Design the shaft of a small outrunner motor that drives a quadcopter's propeller directly at up to 30,000 rpm. Heights are from the motor's mounting face.

Neighbours, from the bottom up:
- two ball bearings, 4 mm bore, at 2.5 to 6.5 mm and 9.5 to 13.5 mm; their inner rings must slide on
- a rubber ring of 1 mm cord on the upper bearing, which the shaft has to press down to preload the pair
- an aluminium bell with a 5.5 mm bore from 16 to 19.5 mm, held true to the shaft
- a propeller 7 mm thick with a 5.03 mm bore, standing on the bell at 19.5 mm
- an M5 lock nut 6.8 mm high, which clamps propeller and bell

The propeller pulls upward with 15 N, and the lower bearing must take that pull. The rotor has to come out for service. Expect dust and damp air. Quantity: 12,000 a year.

Bearing fits and running true decide the process. The shaft is turned from 420 stainless, hardened so that journals and thread resist wear, then ground. The steel also resists damp.

The journal is 3.994 mm, a sliding fit in the bearings. Above it a 7 mm collar starts at 14.3 mm, 0.8 mm over the upper bearing, so the 1 mm rubber cord is squeezed by 0.2 mm. The collar's top, at 16 mm, is the bell's seat. The nut clamps propeller and bell down on it, and the 5.525 mm press fit above only has to keep the bell true.

The upper end is 5 mm, threaded M5 from 25 mm up. It ends at 34.7 mm, 1.4 mm beyond the nut. In the lower end an M2 thread takes a screw and washer, which carry the 15 N to the lower bearing and release the rotor for service. A 2 mm bore enters the top.

The part in CadQuery (millimetres):

```python
"""Shaft."""

import cadquery as cq

BEARING_BORE = 4
BEARING_Z = (2.5, 9.5)
JOURNAL_D = BEARING_BORE - 0.006
HUB_BORE = 5.5
HUB_Z = 16
SEAT_Z = 19.5
COLLAR_D, COLLAR_Z, PRESS = 7, 14.3, 0.025
SHAFT_D = 5
SHAFT_TOP = 34.7
SHAFT_HOLLOW_D, SHAFT_HOLLOW_L, SHAFT_TAP_L, SHAFT_DRILL_L = 2, 8, 6, 8
LEAD_IN = 0.3


def turned(profile):
    """A half section through (radius, height) points, to revolve about Z."""
    return cq.Workplane("XZ").polyline(profile).close()


journal, seat, top, c = JOURNAL_D / 2, (HUB_BORE + PRESS) / 2, SHAFT_D / 2, LEAD_IN
shaft = (
    turned([(0, BEARING_Z[0]), (journal - c, BEARING_Z[0]), (journal, BEARING_Z[0] + c), (journal, COLLAR_Z), (COLLAR_D / 2, COLLAR_Z),
            (COLLAR_D / 2, HUB_Z), (seat, HUB_Z), (seat, SEAT_Z - 0.6), (top, SEAT_Z - 0.1), (top, SHAFT_TOP - 0.6),
            (top - 0.6, SHAFT_TOP), (0, SHAFT_TOP)])
    .revolve(360, (0, 0), (0, 1))
    .faces(">Z").workplane().hole(SHAFT_HOLLOW_D, SHAFT_HOLLOW_L)
    .faces("<Z").workplane().hole(1.6, SHAFT_DRILL_L)
    .faces("<Z").workplane().hole(2, SHAFT_TAP_L)  # M2
)

result = shaft
```
